Design the plate between a robot's last reducer and whatever tool the customer bolts on. Angles are from the tool's dowel, heights from the tool face.

- Tool side: ISO 9409-1-125-6-M10, with pilot 80, threads from 30° on, and a 10 mm dowel at radius 62.5.
- Reducer side: output spigot of 166, twelve M8 threads on 125 from 15° on, 15 deep. A tube collar, 72 across and 4 high, stands out of its middle.
- Passage for hoses: 60.
- The reducer's oil outlet is at radius 60 and 60°, within an O-ring of 10 × 3 that lies in the reducer's face and seals against the plate. It must be closed here, and be opened from the tool side.
- A gauge pin looks in at 60°, 14 above the tool face. It needs a round track of radius 89 with one notch.
- Load: 180 kg, and 1,225 N m of twist.
- 300 robots a year, one each.

Both bolt circles are 125, so the two sets of screws have to interleave. Between an M10 thread and the 15 mm spot face of an M8 head, 125 × sin 7.5° − 7.5 − 5 leaves 3.8 mm of metal. That is thin, and tools may be changed on these threads, so the plate is 42CrMo4 rather than aluminium.

The body is 16 thick. M8 heads sink 9 and clamp 7, and the M10 threads get 16 mm, 1.6 diameters. Twelve M8 at 25 kN hold 12 × 25 × 0.15 × 0.0625 = 2.8 kN m by friction, over twice the twist.

A 3 mm lip centres the plate on the reducer's spigot, and a 73 mm recess clears the tube's collar by 0.5 all round and by 0.3 in height. The collar is 4 high, and in a recess of just 4 one slightly over size would hold the plate off the reducer's face, so the recess is 4.3 deep; 4.7 mm of metal stay between it and the tool's pilot. An M10 × 1 plug closes the oil outlet. The rim is 178 across, which is the gauge's track, and has a notch drilled 8 wide, 0.5 deep at its full width and 2.9 at its point.

It is a round part with faces on both sides, so it is turned from both ends, then drilled and reamed.

The model, in build123d:

```python
"""Tool flange."""

import math
from collections import namedtuple
from types import SimpleNamespace as Sizes
from build123d import *

Seat = namedtuple("Seat", "floor size height void mouth corner", defaults=(0, 0, 12))
Holes = namedtuple("Holes", "face spots d depth kind thread pitch over", defaults=("drill", 0, 0, 0))
Turned = namedtuple("Turned", "start outside inside lead grooves", defaults=((), 0.5, ()))
COARSE = {3: 0.5, 4: 0.7, 5: 0.8, 6: 1, 8: 1.25, 10: 1.5, 12: 1.75, 16: 2, 20: 2.5, 24: 3}
CLEAR = {3: 3.4, 4: 4.5, 5: 5.5, 6: 6.6, 8: 9, 10: 11, 12: 13.5, 16: 17.5, 20: 22, 24: 26}
POINT_ANGLE, HSS_ANGLE, LEAD_IN = 140, 118, 1
STOCK = 3
MIDDLE = [(0, 0)]
FAR = (0, 1, 0)
FORE = (1, 0, 0)


def polar(r, angle):
    return r * math.cos(math.radians(angle)), r * math.sin(math.radians(angle))


def circle_of(count, diameter, first=0.0):
    return [polar(diameter / 2, first + 360 * k / count) for k in range(count)]


def under(plane, z=0.0):
    """The plane at height z that looks the other way."""
    return Plane(plane.offset(z).origin, plane.x_dir, -plane.z_dir)


def beside(plane, x, y, z=0.0):
    return Plane(plane.from_local_coords((x, y, z)), plane.x_dir, plane.z_dir)


def radial(plane, r, angle, z):
    """The plane that looks outward at a radius and an angle about a plane's normal; its y runs along that normal."""
    return Plane(plane.location * Rot(0, 0, angle) * Plane((r, 0, z), FAR, FORE).location)


TOOL_FLANGE_THICK = 16
A6_REDUCER = Sizes(name="hollow cycloidal reducer size 50C, 32.2:1, 490 N m, 1225 peak", output_d=166, pilot_d=190, flange_d=222, case=(5, 62), flange=(22, 42),
                   case_screw=8, case_spots=circle_of(12, 207, 15), case_thread=23, output_screw=8, output_spots=circle_of(12, 125, 15),
                   pins=52, pin_circle=170, pin_d=5, throw=1, module=1.25, sun=60, planet=36, planets=(66, 76), cam_d=26, journal_d=14, post_d=24, post_circle=120,
                   bore=65, sleeve_d=75, sun_bearing=(70, 90, 10), ledge=2.5, drain=(60, 60, 6), race=8, kg=(4.9, 5.4, 0.85, 0.28, 0.27, 0.06, 0.7))
A6_STAGE = Sizes(module=1.5, wheel=93, pinion=33, backlash=0.12, teeth=(86, 100), web=7, recess_d=116, hub_d=36, screw=5, spots=circle_of(6, 98), collar_d=110,
                 bearing=(95, 103, 113), relief=90, seal=(85, 122, 132), tube_bore=60, tube_nose=61.4, tube_collar=(72, 4), motor_face=149, washer=(25, 4), end_screw=30)
SMALL_PLUG = 10
SMALL_PLUG_PITCH = 1


def tapped(face, spots, d, thread, over=0, pitch=0):
    return Holes(face, spots, d, thread + math.ceil(3 * (pitch or COARSE[d])), "tap", thread, pitch, over)


def tapped_through(face, spots, d, thick, over=0, pitch=0):
    return tapped(face, spots, d, thick + math.ceil(2.5 * (pitch or COARSE[d])), over, pitch)


def notch(face):
    return Holes(face, MIDDLE, 8, 0.5, "notch", over=STOCK)


TOOL_FLANGE_D, A6_GAUGE_ANGLE, A6_GAUGE_AT = 178, 60, -2
COLLAR_GAP = 0.3  # between the tube's collar and the floor of its recess
TOOL_PILOT, TOOL_SPOTS, TOOL_DOWEL, WRIST_BORE = 80, circle_of(6, 125, 30), [(62.5, 0)], A6_STAGE.tube_bore
TOOL_FLANGE = Turned(0, [(TOOL_FLANGE_D, TOOL_FLANGE_THICK + 3)],
                     [(TOOL_PILOT, 7), (WRIST_BORE, TOOL_FLANGE_THICK - A6_STAGE.tube_collar[1] - COLLAR_GAP), (A6_STAGE.tube_collar[0] + 1, TOOL_FLANGE_THICK), (A6_REDUCER.output_d, TOOL_FLANGE_THICK + 3)])
TOOL_FLANGE_CUTS = [tapped_through(under(Plane.XY), TOOL_SPOTS, 10, TOOL_FLANGE_THICK), Holes(under(Plane.XY), TOOL_DOWEL, 10, 12, "ream"),
                    Holes(under(Plane.XY), A6_REDUCER.output_spots, CLEAR[8], TOOL_FLANGE_THICK + 1), Holes(under(Plane.XY), A6_REDUCER.output_spots, 15, 9, "flat")]
A6_DRAIN_SPOT = polar(*A6_REDUCER.drain[:2])  # its plug is reached from the tool side
A6_DRAIN = tapped_through(under(beside(Plane.XY, *A6_DRAIN_SPOT)), MIDDLE, SMALL_PLUG, TOOL_FLANGE_THICK, pitch=SMALL_PLUG_PITCH)
TOOL_FLANGE_JIG = [A6_DRAIN, notch(radial(Plane.XY, TOOL_FLANGE_D / 2, A6_GAUGE_ANGLE, TOOL_FLANGE_THICK + A6_GAUGE_AT))]


def outline(points, radius=0.0, plane=Plane.XY):
    """A closed sketch through points; each corner takes its own third number, or else radius, as its round."""
    flat = [p[:2] for p in points]
    anticlockwise = sum(a[0] * b[1] - b[0] * a[1] for a, b in zip(flat, flat[1:] + flat[:1])) > 0
    with BuildSketch(plane) as sketch:
        Polygon(*(flat if anticlockwise else flat[::-1]), align=None)
        for x, y, *own in points:
            if r := (own[0] if own else radius):
                fillet(sketch.vertices().sort_by_distance((x, y, 0))[0], r)
    return sketch.sketch


def patch(plane, size, corner=12.0):
    """A round or an oblong sketch."""
    with BuildSketch(plane) as sketch:
        RectangleRounded(*size, corner) if isinstance(size, tuple) else Circle(size / 2)
    return sketch.sketch


def prism(sketch, height, taper=0.0):
    with BuildPart() as part:
        extrude(sketch, height, taper=taper)
    return part.part


def spun(points, plane=Plane.XY):
    """The solid that an outline of (radius, height) sweeps about a plane's normal."""
    with BuildPart() as part:
        revolve(plane.location * outline(points, plane=Plane.XZ), Axis(plane.origin, plane.z_dir))
    return part.part


def ring(outside, inside, z0, z1, plane=Plane.XY):
    return spun([(inside / 2, z0), (outside / 2, z0), (outside / 2, z1), (inside / 2, z1)], plane)


def pitch_of(holes):
    return holes.pitch or COARSE[holes.d]


def drill_size(holes):
    return {"tap": lambda: round((holes.d - pitch_of(holes)) * 10 + 0.01) / 10, "ream": lambda: holes.d - 0.3, "bore": lambda: holes.d - 0.5}.get(holes.kind, lambda: holes.d)()


def drill_point(holes):
    """Notches and long galleries are cut with HSS drills."""
    angle = HSS_ANGLE if holes.kind == "notch" or holes.depth > 10 * holes.d else POINT_ANGLE
    return 0 if holes.kind in ("flat", "bore") else drill_size(holes) / 2 / math.tan(math.radians(angle / 2))


def cutters(cut):
    """The solids that a Seat or a set of Holes takes away."""
    if isinstance(cut, Seat):
        solids = [prism(patch(cut.floor, cut.size, cut.corner), cut.height)]
        if cut.mouth:
            wide = tuple(s + 2 * LEAD_IN for s in cut.size) if isinstance(cut.size, tuple) else cut.size + 2 * LEAD_IN
            solids.append(prism(patch(under(cut.floor, cut.mouth), wide, cut.corner + LEAD_IN), 2 * LEAD_IN, 45))
        return solids
    core, full = drill_size(cut) / 2, {"tap": cut.thread, "ream": cut.depth - 0.5, "bore": cut.depth - 0.5}.get(cut.kind)
    side = [(cut.d / 2, -full), (core, -full)] if full else []
    points = [(0, cut.over), (cut.d / 2, cut.over), *side, (core, -cut.depth), (0, -cut.depth - drill_point(cut))]
    hole = spun(points)
    return [beside(cut.face, x, y).location * hole for x, y in cut.spots]


def machine(*cuts):
    """Takes seats and holes out of the part that is being built."""
    if solids := [solid for cut in cuts for solid in cutters(cut)]:
        add(solids, clean=False, mode=Mode.SUBTRACT)


def steps_line(start, steps, lead, way):
    """The (radius, z) points of a stepped surface with its corners chamfered; way is 1 outside and -1 in a bore."""
    points, z0 = [], start
    for k, (d, z1) in enumerate(steps):
        r = d / 2
        drop = [way * (r - steps[i][0] / 2) if 0 <= i < len(steps) else 2 * lead for i in (k - 1, k + 1)]
        first, last = (lead if v > 1.5 * lead and d else 0 for v in drop)
        points += [(r - way * first, z0), (r, z0 + first)][not first:] + [(r, z1 - last), (r - way * last, z1)][not last:]
        z0 = z1
    return points


def turned(t):
    end = t.outside[-1][1]
    inside = steps_line(t.start, [s for s in t.inside], min(t.lead, 1), -1) if t.inside else [(0, t.start), (0, end)]
    with BuildPart() as part:
        revolve(outline(steps_line(t.start, t.outside, t.lead, 1) + inside[::-1], plane=Plane.XZ), Axis.Z)
        for root, z0, z1 in t.grooves:
            skin, bore = (next((d for d, to in steps if to >= z1), 0) for steps in (t.outside, t.inside))
            add(ring(root, 0, z0, z1) if root - bore <= skin - root else ring(skin + 2, root, z0, z1), mode=Mode.SUBTRACT)
    return part.part


def worked(blank, *cuts):
    """A blank with its seats and holes."""
    with BuildPart() as part:
        add(blank)
        machine(*cuts)
    return part.part


result = worked(turned(TOOL_FLANGE), *TOOL_FLANGE_CUTS, *TOOL_FLANGE_JIG)
```
